- Holds one edge of a solar rack's rafter down on a bracket; a second clamp holds the other edge.
- Datum: the axis of its M8 bolt, where it enters the bracket's flat top.
- Toward the rafter, a bead on the rafter's foot stands 10 to 12.5 mm from the axis and 6.5 mm high. Behind it the foot is 4 mm high, and the rafter's wall rises 17 mm from the axis.
- Away from the rafter, the bracket's top ends 16 mm from the axis. It is 80 mm long.
- The bolt is 35 mm long, with a 2 mm spring washer, and has 12 mm of thread in the bracket. At 16 N m it pulls with 16 / (0.2 x 0.008) = 10 kN.
- Wind lifts the rafter with up to 8.8 kN, so 4.4 kN a clamp.
- Weather for 25 years, no repainting.
- Yearly need: 96,000.

The clamp must press on the bead with more than the wind's 4.4 kN, or the rafter lifts off its bracket. It works as a short beam, with the bolt between a heel on the bracket and an arm on the bead. It is a slice of extruded 6061-T6, drilled and anodised.

- **Heel:** 5 mm thick, its outer face 15 mm from the bolt, 1 mm inside the bracket's edge. The bead then gets 10 x 12.5 / 23.75 = 5.3 kN.
- **Arm:** 9 mm thick above the bead. Beside the bolt hole it bends with 59 N m on 896 mm³, or 66 MPa; the alloy yields at 240.
- **Length, 80 mm:** it uses the whole length of the bracket.
- **Hook:** it drops 2 mm behind the bead, 0.5 mm clear of the foot, so the rafter can't slip out sideways.
- **Groove:** a 0.3 mm vee from the die centres the drill for the 9 mm hole.

The model, in CadQuery:

```python
"""Joint clamp."""

import cadquery as cq

HOLE_M8 = 9
PROFILE_PLAY = 0.3  # a side, where one extrusion slides in another
JOINT_L = 80
SOLE_W, BEAD_W, BEAD_H = 58, 2.5, 6.5
JOINT_CLAMP_L = JOINT_L
JOINT_CLAMP_SEAT = 15.5
CLAMP_OFFSET = 39
CLAMP_HEEL, CLAMP_LEG, CLAMP_BEND, CLAMP_HOOK_W, CLAMP_HOOK_H = 15, 5, 3, 2.8, 2
DRILL_LINE_W, DRILL_LINE_H = 1, 0.3  # a vee from the die, on which the drill centres


def drill_line(top):
    """Crosses the bolt's axis, from right to left."""
    return [(DRILL_LINE_W / 2, top), (0, top - DRILL_LINE_H), (-DRILL_LINE_W / 2, top)]


def c_clamp(seat):
    """Stands on its heel and hooks over a sole's bead; the bolt's head bears at the height seat."""
    hook = SOLE_W / 2 - BEAD_W - PROFILE_PLAY - CLAMP_OFFSET
    return [(CLAMP_HEEL - CLAMP_LEG, 0, 0.5), (CLAMP_HEEL, 0, 0.5), (CLAMP_HEEL, seat, CLAMP_BEND + CLAMP_LEG), *drill_line(seat),
            (hook - CLAMP_HOOK_W, seat, 1), (hook - CLAMP_HOOK_W, BEAD_H - CLAMP_HOOK_H, 1), (hook, BEAD_H - CLAMP_HOOK_H, 0.5),
            (hook, BEAD_H), (CLAMP_HEEL - CLAMP_LEG, BEAD_H, CLAMP_BEND)]


JOINT_CLAMP_SECTION = c_clamp(JOINT_CLAMP_SEAT)


def profile(length, outline):
    """An extrusion that lies along x, centred on the origin."""
    body = (
        cq.Workplane("YZ")
        .workplane(offset=-length / 2)
        .polyline([c[:2] for c in outline])
        .close()
        .extrude(length)
    )
    for u, v, radius in (c for c in outline if len(c) == 3):
        body = body.edges(cq.selectors.NearestToPointSelector((0, u, v))).fillet(radius)
    return body


section = JOINT_CLAMP_SECTION
length = JOINT_CLAMP_L

bolt_hole = cq.Workplane("XY").circle(HOLE_M8 / 2).extrude(JOINT_CLAMP_SEAT + 1)

result = profile(length, section).cut(bolt_hole)
```
